A lid is wanted for the open top of an aluminium carriage 107 mm long, to keep dirt off a steel strip that runs 6.2 mm beneath it. It rests on ledges in a seat 45 mm wide, 2.7 mm below the face on which the customer's tool lies, and it must never lift that tool; at each end a snap-on cap has a wall just above ledge level and, below that wall, a hollow 54 mm wide that reaches 1.7 mm beyond the carriage's end. With the caps off, it has to come out by hand without tools. It sees 0 to 60 °C and no load but a hand's pressure, and 3,000 a year are needed.

The caps can do the fastening. At each end a lug 30 mm wide and 1.4 mm thick hangs below the lid's underside and reaches 1.3 mm past the carriage into the cap's hollow, under its upper wall. The lid cannot rise until a cap is off, and then it is loose.

It is a plain moulding in acetal, 2 mm thick, so its top lies 0.7 mm under the tool's face.

Acetal grows more than aluminium: (110 − 23)×10⁻⁶ × 107 × 40 = 0.37 mm from 20 to 60 °C. The lid is therefore 106.4 mm long, which leaves 0.6 mm in all. Across, 44.6 mm leaves 0.2 mm each side. Without the end play it would push against the caps or bow upwards when warm.

The part in CadQuery (millimetres):

```python
"""Carriage lid."""

import cadquery as cq

BODY_L = 107
LID_SEAT_W = 45
LID_T = 2
LID_PLAY, LID_END_PLAY = 0.2, 0.3  # acetal outgrows the body by 0.4 in length at 60 C
LID_LUG_W, LID_LUG_L, LID_LUG_T = 30, 1.6, 1.4
MOULD_DRAFT = 1

length = BODY_L - 2 * LID_END_PLAY
lid = (
    cq.Workplane("XY")
    .rect(length, LID_SEAT_W - 2 * LID_PLAY)
    .extrude(LID_T, taper=MOULD_DRAFT)
)

# lugs that reach under the caps' upper walls
lug_profiles = (
    cq.Sketch()
    .push([(-length / 2, 0), (length / 2, 0)])
    .rect(2 * LID_LUG_L, LID_LUG_W)
    .reset()
    .vertices()
    .fillet(0.5)
    .reset()
)
lugs = (
    cq.Workplane("XY")
    .placeSketch(lug_profiles)
    .extrude(-LID_LUG_T, taper=MOULD_DRAFT)
)

result = lid.union(lugs)
```
